We need the plate that carries the lower end of a switch rotor, 2,000 a year. It lies on the outside of the mounting pan's lower flank. Measure from the rotor axis, x toward the busway and y toward the far end.

The flank is flat from x = 76 and has 5.5 mm holes at (86, 38) and (86, -38). A 10 mm post on the axis carries the rotor's arm, 9 mm outside the flank. The arm's tab, 36 mm wide and 3 mm thick with its inner face at radius 42.5, reaches inward to the rotor and swings between 232 and 270 degrees, counted from x toward y.

The rotor stops on two rubber buffers, 26 mm across, inside the plate at (-54.3, -7.7) and (38, -39.5), on 10 mm posts. A spring throws it over, and at ON holds it there with 10.8 N m, half of it at this end. The cover is at x = -111. Indoors.

Axis and buffers must keep their places relative to each other, so one flat plate carries all three posts. It is 3 mm S355, laser cut, drilled, countersunk and zinc plated.

At ON the buffer and the axis post load the plate with a couple of 5.4 N m. Two screws 76 mm apart take it with 5.4 / 0.076 = 71 N each, so the pan's two holes are enough to hold the rotor at rest.

The blow as it arrives is far harder. 5.4 N m through 38 degrees is 5.4 x 0.66 = 3.6 J at this end. Even if the contacts leave only 1 J of it, stopping that in 1 mm of rubber peaks at 2 x 1 / 0.001 = 2,000 N on the buffer. At 39.5 mm from the axis that is a couple of 79 N m, or 1,040 N on each screw, about what an M5 holds by friction. Whether two screws keep the plate from slipping is therefore open: switch a sample through its rated number of operations and look for slip before the pan's holes are settled.

The tab needs a way through. Its inner face runs at radius 42.5 and its outer corners at 48.9, so I cut an arc slot from radius 41.2 to 52.2. The slot covers 92 degrees plus its round ends; the tab's width and swing together take 84. Between the slot and the edge at y = -60, 7.8 mm of steel remains.

The outline reaches x = -70, 2.7 mm beyond the outer buffer's rim. The axis post's hole is countersunk inside and the buffers' holes outside, each opposite its post, so the rivet tails finish flush.

The part in CadQuery (millimetres):

```python
"""Bearing plate."""

from math import atan2, cos, degrees, hypot, radians, sin
import cadquery as cq

PLATE = 3
CLEAR5 = 5.5
POST = 10
SIDES = (1, -1)


def polar(r, angle, about=(0, 0)):
    return about[0] + r * cos(radians(angle)), about[1] + r * sin(radians(angle))


def turned(points, angle):
    return [polar(hypot(x, y), degrees(atan2(y, x)) + angle) for x, y in points]


ROTOR_THROW = 38
BRIDGE_SCREWS = [(86, s * 38) for s in SIDES]
TAIL_STEP = 1.9
ROTOR_R = 36
ROTOR_T = 13
ROTOR_W = 50
ROTOR_FACE = ROTOR_R + ROTOR_T / 2
BUFFER_D = 26
BUFFERS = [turned([(ROTOR_FACE - 3, s * (ROTOR_W + BUFFER_D) / 2)], turn)[0] for s, turn in ((-1, 270 - ROTOR_THROW), (1, 270))]


def pad(amount, outline):
    """Extrudes an outline of (x, y, corner radius)."""
    body = cq.Workplane("XY").polyline([(x, y) for x, y, r in outline]).close().extrude(amount)
    for x, y, r in outline:
        body = body.edges(cq.selectors.NearestToPointSelector((x, y, amount / 2))).fillet(r)
    return body


def rivet_holes(body, points, z, d):
    """Countersunk at the face z, so that the tails are upset flush."""
    side = 1 if z else -1
    face = cq.Workplane(cq.Plane(origin=(0, 0, z), xDir=(1, 0, 0), normal=(0, 0, side)))
    return (
        body.copyWorkplane(face)
        .pushPoints([(x, side * y) for x, y in points])
        .cskHole(d - TAIL_STEP, d - TAIL_STEP + 2, 90)
    )


def arc_slot(r, start, sweep, d):
    """A slot d wide on radius r; its round ends are centred at start and start + sweep."""
    middle, end = start + sweep / 2, start + sweep
    inner, outer = r - d / 2, r + d / 2
    return (
        cq.Workplane("XY")
        .moveTo(*polar(outer, start))
        .threePointArc(polar(outer, middle), polar(outer, end))
        .threePointArc(polar(d / 2, end + 90, polar(r, end)), polar(inner, end))
        .threePointArc(polar(inner, middle), polar(inner, start))
        .threePointArc(polar(d / 2, start - 90, polar(r, start)), polar(outer, start))
        .close()
        .extrude(PLATE)
    )


def side_plate(outline, screws, inside):
    """Carries a rotor arm, whose tab reaches in through the slot, and the rotor's two buffers."""
    body = pad(PLATE, outline)
    body = body.faces(">Z").workplane(origin=(0, 0, 0)).pushPoints(screws).hole(CLEAR5)
    body = body.cut(arc_slot(ROTOR_FACE + 4.2, 243 - ROTOR_THROW, ROTOR_THROW + 54, 11))
    body = rivet_holes(body, [(0, 0)], inside, POST)
    return rivet_holes(body, BUFFERS, PLATE - inside, POST)


result = side_plate([(-70, -60, 40), (98, -60, 10), (98, 50, 5), (60, 50, 20), (-70, 8, 15)], BRIDGE_SCREWS, PLATE)
```
